- Closes the left side of a medical cart's cabinet; it comes off for service without access from inside.
- Datum: the top of the frame's beam, the cabinet's middle, and the panel's outer face.
- On the beam stand two screw heads, 10 across and 6 high, at ±280 and 15 behind the face.
- The deck's underside is 544 up. It has 5.5 holes at ±340, 15 behind the face, for M4 screws from above.
- Between the corner panels' edges there is 780.5.
- The frame's height may scatter by 1 to 2 mm.
- A ventilated door, 494 x 394, is centred 130 towards the front and 230 up. It has six M4 screws at ±236 and at −150, 0 and 150, and must give a way in of 450 x 350.
- The panel must be earthed.
- Wiped with disinfectant, knocked by trolleys. 50 a year.

With screws reachable only from above, the foot has to hold itself. The panel is one 1.5 mm DC01 sheet, laser-cut, with a 26 mm lip bent inward along all four edges. The lips stiffen the edges, and those at head and foot carry all its fixings.

The lower lip has two slots of 14 x 10.5 mm that drop over the 10 mm screw heads; the length takes up errors along the cart. The upper lip has holes for two pressed-in M4 nuts under the deck.

The panel is 542 mm high, so it hangs from the deck with a 2 mm gap at its foot for the frame's scatter. At 779 mm long it has about 0.8 mm at each end.

The doorway is 450 x 350 mm with 12 mm corners, and six holes for pressed nuts beside it. A 5 mm hole in the lower lip takes the earth stud. Cut edges are broken by 0.3 mm for hands and paint.

The upright edges have their lips because of trolleys. Without one, a knock of 200 N halfway up the rear edge bends the 294.5 mm of sheet beside the doorway over a height of 542 mm: 27,100 N mm on 110 mm³ is 245 MPa, where DC01 may yield from 140, and the sheet gives by 38 mm. With the lip, even the front edge, which has only 34.5 mm of sheet beside the doorway, takes the same knock: 27,100 N mm on 276 mm³ is 98 MPa, and it gives by 0.6 mm. A 4 mm square is cut out of each corner, so that the lips bend free of each other.

The model, in FreeCAD:

```python
"""Left panel. x runs from the cabinet's middle to the front, y inward from the outer face, and z up from the panel's foot, 2 above the beam's top.

FRAME_Z, SEAM_Z, PANEL_Z and the height in SIDE_DOOR_AT count from the floor.
"""

import FreeCAD as App
import Part
from FreeCAD import Vector

DEPTH = 800
SEAM_Z = 669
FRAME_Z = 85
BEAM = 40
BEAM_Y = 385
BEAM_TOP, PANEL_GAP = FRAME_Z + BEAM, 2  # the panels hang from the deck, and the gap takes up the frame's scatter
PANEL_Z = BEAM_TOP + PANEL_GAP
SHEET, BEND_R, LIP = 1.5, 1.5, 26
CORNER_CUT = SHEET + BEND_R + 1  # a square out of each corner, so that the four lips bend free of each other
EDGE_BREAK = 0.3  # the cut edges are brushed off so far
SIDE_SCREWS = (-340, 340)
SIDE_HALF = 389.5
SIDE_PEGS = (-280, 280)
PEG_SLOT = (14, 10.5)
DOOR_OPENING = (450, 350)
DOOR_LAP = 22
SIDE_DOOR_AT = (130, 355)  # in the left side, for computer, battery and transformer


def both(v):
    return -v, v


def line(x1, y1, x2, y2):
    return Part.makeLine(Vector(x1, y1, 0), Vector(x2, y2, 0))


def arc(r, centre, start, end):
    return Part.makeCircle(r, centre, Vector(0, 0, 1), start, end)


def folded(width, length):
    """A sheet with two square bends. Its web runs along x from 0, its lips point to y, and it is length long in z."""
    t, r = SHEET, BEND_R
    outer = r + t
    left, right = Vector(outer, outer, 0), Vector(width - outer, outer, 0)
    outline = Part.Wire([
        line(0, LIP, 0, outer),
        arc(outer, left, 180, 270),
        line(outer, 0, width - outer, 0),
        arc(outer, right, 270, 360),
        line(width, outer, width, LIP),
        line(width, LIP, width - t, LIP),
        line(width - t, LIP, width - t, outer),
        arc(r, right, 270, 360),
        line(width - outer, t, outer, t),
        arc(r, left, 180, 270),
        line(t, outer, t, LIP),
        line(t, LIP, 0, LIP),
    ])
    return Part.Face(outline).extrude(Vector(0, 0, length))


def slot(x, y):
    """Cutter for a slot along x in the lower lip."""
    r = PEG_SLOT[1] / 2
    half = PEG_SLOT[0] / 2 - r
    outline = Part.Wire([
        line(x - half, y - r, x + half, y - r),
        arc(r, Vector(x + half, y, 0), -90, 90),
        line(x + half, y + r, x - half, y + r),
        arc(r, Vector(x - half, y, 0), 90, 270),
    ])
    return Part.Face(outline).extrude(Vector(0, 0, SHEET + 2)).translated(Vector(0, 0, -1))


def across(edge):
    """Whether the edge runs through the sheet's thickness."""
    return isinstance(edge.Curve, (Part.Line, Part.LineSegment)) and abs(edge.Length - SHEET) < 0.001


def break_edges(sheet, size):
    """Chamfers the sheet on both faces: outline and openings, but not the round holes."""
    cut = [face for face in sheet.Faces if any(across(edge) for edge in face.Edges)]
    edges = [edge for face in cut for edge in face.Edges if not across(edge) and len(edge.Vertexes) > 1]
    return sheet.makeChamfer(size, edges)


CLINCH_HOLE, STUD_HOLE = 5.4, 5  # for self-clinching nuts M4 and studs M5
SIDE_EARTH_X = -30
PANEL_H = SEAM_Z - PANEL_Z
LIP_Y = DEPTH / 2 - BEAM_Y

width = 2 * (SIDE_HALF - CORNER_CUT)
panel = folded(PANEL_H, width).rotated(Vector(0, 0, 0), Vector(0, 1, 0), -90).translated(Vector(width / 2, 0, 0))
upright = folded(2 * SIDE_HALF, PANEL_H - 2 * CORNER_CUT)  # its lips stiffen the upright edges against knocks
panel = panel.fuse(upright.translated(Vector(-SIDE_HALF, 0, CORNER_CUT))).removeSplitter()

# the lower lip's slots, the holes of the nuts in the upper one, and the earth stud's hole
cutters = [slot(x, LIP_Y) for x in SIDE_PEGS]
cutters += [Part.makeCylinder(CLINCH_HOLE / 2, SHEET + 2, Vector(x, LIP_Y, PANEL_H - SHEET - 1)) for x in SIDE_SCREWS]
cutters.append(Part.makeCylinder(STUD_HOLE / 2, SHEET + 2, Vector(SIDE_EARTH_X, LIP_Y, -1)))

# the door's opening and the holes of its nuts
door_x, door_z = SIDE_DOOR_AT[0], SIDE_DOOR_AT[1] - PANEL_Z
opening = Part.makeBox(DOOR_OPENING[0], SHEET + 2, DOOR_OPENING[1],
                       Vector(door_x - DOOR_OPENING[0] / 2, -1, door_z - DOOR_OPENING[1] / 2))
cutters.append(opening.makeFillet(12, [e for e in opening.Edges if e.BoundBox.YLength > 1]))
for x in both(DOOR_OPENING[0] / 2 + DOOR_LAP / 2):
    for z in (-150, 0, 150):
        cutters.append(Part.makeCylinder(CLINCH_HOLE / 2, SHEET + 2, Vector(door_x + x, -1, door_z + z), Vector(0, 1, 0)))

for cutter in cutters:
    panel = panel.cut(cutter)

result = break_edges(panel, EDGE_BREAK)
Part.show(result)
```
